A bent metal neck carries a drone's camera head behind and above the ball. This part hides and guides the leads along its outside. Datum: the crossing of the axes; yaw is z (up), roll is y (aft).

- Neck: 32 mm wide; outer faces at z = 78.5 and y = 94, joined by a bend of 51 mm radius; round ends about both axes.
- Yaw motor: face at z = 86.5, with an 11 mm pilot reaching 2 mm down; four M2.5 screws on a 20 mm circle at 45° pass from the neck through this part.
- Roll motor: in front of the neck; four M2.5 screws on a 24 mm circle at 45° pass through from behind.
- Three leads up to 2 mm thick, with plugs of 7 × 4 mm.
- Yaw must end near 23° either way. The fixed skirt above, 52 mm across with its edge at z = 87.5, has a notch 4 mm high and ±29° wide, centred aft.
- About 17 N hangs through the yaw joint at full thrust. Spray; 300 a year.

The leads need a tunnel that follows the neck round a quarter turn, with screw posts pointing two ways. A mould for that would need slides, which 300 a year hardly repay, so it is printed in PA12.

It is a channel open toward the neck, 32 mm wide and 8 mm deep, with 1.3 mm walls. Inside, 6.7 mm remains, and the 4 mm plugs pass flat.

The yaw motor is clamped through this part, so nylon walls alone would give way. Eight solid posts, 5.8 mm across, run the full 8 mm round the screws and carry the clamp to the neck. An 11.2 mm opening takes the motor's pilot and lets the leads in.

A 5 mm peg stands 4 mm up, 25 mm aft of the yaw axis, in the skirt's notch. It covers 5.7° either side, so it meets the notch's ends at about 23°.

CAD program (CadQuery, mm):

```python
"""Neck cover."""

import cadquery as cq

CLEAR_M25 = 2.9
BALL_Z = 117.5
DRIVE_L = 19
DRIVE_PILOT = 11
STATOR_PCD = 24
ROTOR_PCD = 20
GIMBAL_Z = 223
YAW_SKIRT = (52, 18)
NECK_W, NECK_T, NECK_BEND, NECK_COVER = 32, 3, 48, 8
STOP_H = 4
YOKE_OUTSIDE = (58, 72)
NECK_TOP, NECK_BACK = GIMBAL_Z - DRIVE_L - NECK_COVER - NECK_T - BALL_Z, YOKE_OUTSIDE[1] + DRIVE_L


def neck_band(inner, outer, width):
    """A band round the back of the ball, between two distances from the neck's inner face, with round ends about the yaw and roll axes."""
    bend_y, bend_z = NECK_BACK - NECK_BEND, NECK_TOP - NECK_BEND
    band = (
        cq.Workplane("YZ")
        .moveTo(0, NECK_TOP + inner)
        .lineTo(bend_y, NECK_TOP + inner)
        .tangentArcPoint((NECK_BACK + inner, bend_z), relative=False)
        .lineTo(NECK_BACK + inner, 0)
        .lineTo(NECK_BACK + outer, 0)
        .lineTo(NECK_BACK + outer, bend_z)
        .tangentArcPoint((bend_y, NECK_TOP + outer), relative=False)
        .lineTo(0, NECK_TOP + outer)
        .close()
        .extrude(width / 2, both=True)
    )
    top_end = cq.Workplane("XY", origin=(0, 0, NECK_TOP + inner)).circle(width / 2).extrude(outer - inner)
    back_end = cq.Workplane("ZX", origin=(0, NECK_BACK + inner, 0)).circle(width / 2).extrude(outer - inner)
    return band.union(top_end).union(back_end)


near, far = NECK_T, NECK_T + NECK_COVER
cover = neck_band(near, far, NECK_W).cut(neck_band(near, far - 1.3, NECK_W - 2.6))

for plane, origin, pcd in (
    ("XY", (0, 0, NECK_TOP + near), ROTOR_PCD),
    ("ZX", (0, NECK_BACK + near, 0), STATOR_PCD),
):
    holes = cq.Workplane(plane, origin=origin).polarArray(pcd / 2, 45, 360, 4)
    cover = cover.union(holes.circle(5.8 / 2).extrude(far - near))
    cover = cover.cut(holes.circle(CLEAR_M25 / 2).extrude(far - near))

top = cq.Workplane("XY", origin=(0, 0, NECK_TOP + far))
cover = cover.cut(top.circle((DRIVE_PILOT + 0.2) / 2).extrude(-1.3))
cover = cover.union(top.center(0, YAW_SKIRT[0] / 2 - 1).circle(5 / 2).extrude(STOP_H))

result = cover
```
